Behind the base of a welding robot, an enclosure joins the machined rear face to a 3 mm connector plate and keeps dust and splashes out to IP54. Taking the box's middle as datum, the rear face extends 103 mm to each side and 52 mm up and down; four M6 screws run from the plate to the base at 88 mm to each side and 38 mm up and down, and a circuit board reaches 42 mm up and down. The plate's inner face must stand 84.8 mm from the base, including a gasket at each end that is 2.4 mm thick when squeezed, and the enclosure needs an earth point of its own for an M6 screw; 300 are built a year.

Two open ends and four plain walls make this a slice of rectangular tube. At 300 a year a saw cut costs less than folding and welding sheet, and the tube's own seam is tight.

Stock of 200 × 100 × 4 mm stays inside the machined face, with 3 mm to spare at each side and 2 mm above and below. Inside it measures 192 × 92 mm. The board clears the walls by 4 mm, and the long M6 screws pass inside with 5 mm to the wall.

The length is what the gaskets leave: 84.8 − 2 × 2.4 = 80 mm. The 4 mm ends give them a rim to bear on, and soft gaskets accept sawn faces.

One 6.6 mm hole in the lower wall takes the earth screw. The tube is tumbled and powder-coated, with that spot masked so that the toothed washer under the terminal meets bare steel.

CAD program (build123d, mm):

```python
"""Connector box. X and Y start at its middle, with Y up; Z runs from its end at the base to its end at the connector plate."""

from collections import namedtuple
from build123d import *

SIDE = Plane.XY  # the tube seen from its end
ABOVE = Plane((0, 0, 0), x_dir=(1, 0, 0), z_dir=(0, 1, 0))  # the tube seen from its top
LEAD = 1  # lead-in chamfer of seats
CUTTER_R = 10  # corner that the end mill leaves
CLEARANCE = {3: 3.4, 4: 4.5, 5: 5.5, 6: 6.6, 8: 9, 10: 11, 12: 13.5, 16: 17.5, 20: 22}
COUNTERBORE = {5: 10, 6: 11, 8: 14, 10: 17, 12: 20, 16: 26, 20: 40}
Holes = namedtuple("Holes", "on z way at d depth m thread sink_d sink reamed", defaults=(0, 0, 0, 0, False))
Seat = namedtuple("Seat", "on z way at d depth cored lead", defaults=(0, LEAD))  # cored: the hole that is there before
Flat = namedtuple("Flat", "on z way at size stock corner", defaults=(CUTTER_R,))  # z: the finished face


def cleared(on, z, way, at, m, depth, sink=0):
    return Holes(on, z, way, at, CLEARANCE[m], depth, m, 0, COUNTERBORE[m] if sink else 0, sink)


BOX = (200, 100, 4, 80)  # connector box: tube of that width, height and wall, and its length
BOX_EARTH = cleared(ABOVE, -BOX[1] / 2, -1, [(-40, -28)], 6, BOX[2] + 1)  # the box's own earth screw, in its lower wall


def outline(corners):
    """A polygon from corners (x, y, radius)."""
    with BuildSketch() as sketch:
        points = [c[:2] for c in corners]
        anticlockwise = sum(a[0] * b[1] - a[1] * b[0] for a, b in zip(points, points[1:] + points[:1])) > 0
        Polygon(*(points if anticlockwise else points[::-1]), align=None)
        for x, y, r in corners:
            if r:
                fillet(sketch.vertices().sort_by_distance((x, y, 0))[0], r)
    return sketch.sketch


def panel(width, height, corner, at=(0, 0), angle=0):
    with BuildSketch() as sketch, Locations(at):
        RectangleRounded(width, height, corner, rotation=angle)
    return sketch.sketch


def slab(shape, z0, z1, on=SIDE, edge=0):
    """A sketch extruded from z0 to z1, with both rims rounded."""
    with BuildPart() as body:
        extrude(on.offset(z0).location * shape, z1 - z0, dir=on.z_dir)
        if edge:
            ends = body.faces().filter_by(on).sort_by(Axis(on.origin, on.z_dir))
            fillet(ends[0].edges() + ends[-1].edges(), edge)
    return body.part


def revolved(profile, on=SIDE, at=(0, 0)):
    """A profile of (diameter, z) or (diameter, z, radius), turned about the Z of that frame."""
    with BuildPart() as body:
        revolve(Plane.XZ.location * outline([(p[0] / 2, p[1], p[2] if len(p) > 2 else 0) for p in profile]), Axis.Z)
    return on.location * Pos(*at) * body.part


def machine(*features):
    """Cuts faces, seats and holes out of the part in hand."""
    tools = []
    for f in features:
        if isinstance(f, Flat):
            tool = slab(panel(*f.size, f.corner), *sorted((f.z, f.z + f.way * (f.stock + 2))))
        else:
            if isinstance(f, Seat):
                steps = [(f.d + 2 * f.lead, -1), (f.d + 2 * f.lead, 0), (f.d, f.lead), (f.d, f.depth)] if f.lead else [(f.d, -1), (f.d, f.depth)]
            else:
                sizes = [(d, depth) for d, depth in ((f.sink_d, f.sink), (f.m, f.thread), (f.d, f.depth)) if depth]
                steps = [p for (d, end), start in zip(sizes, [-1] + [s[1] for s in sizes]) for p in ((d, start), (d, end))]
            tool = revolved([(d, f.z - f.way * depth) for d, depth in [(0, -1), *steps, (0, f.depth)]])
        tools += [f.on.location * Pos(*p) * tool for p in f.at]
    if tools:
        add(tools, mode=Mode.SUBTRACT)


def box_tube(width, height, wall, length):
    with BuildPart() as tube:
        add(slab(panel(width, height, 2 * wall), 0, length))
        add(slab(panel(width - 2 * wall, height - 2 * wall, wall), 0, length), mode=Mode.SUBTRACT)
    return tube.part


with BuildPart() as box:
    add(box_tube(*BOX))
    machine(BOX_EARTH)

result = box.part
```
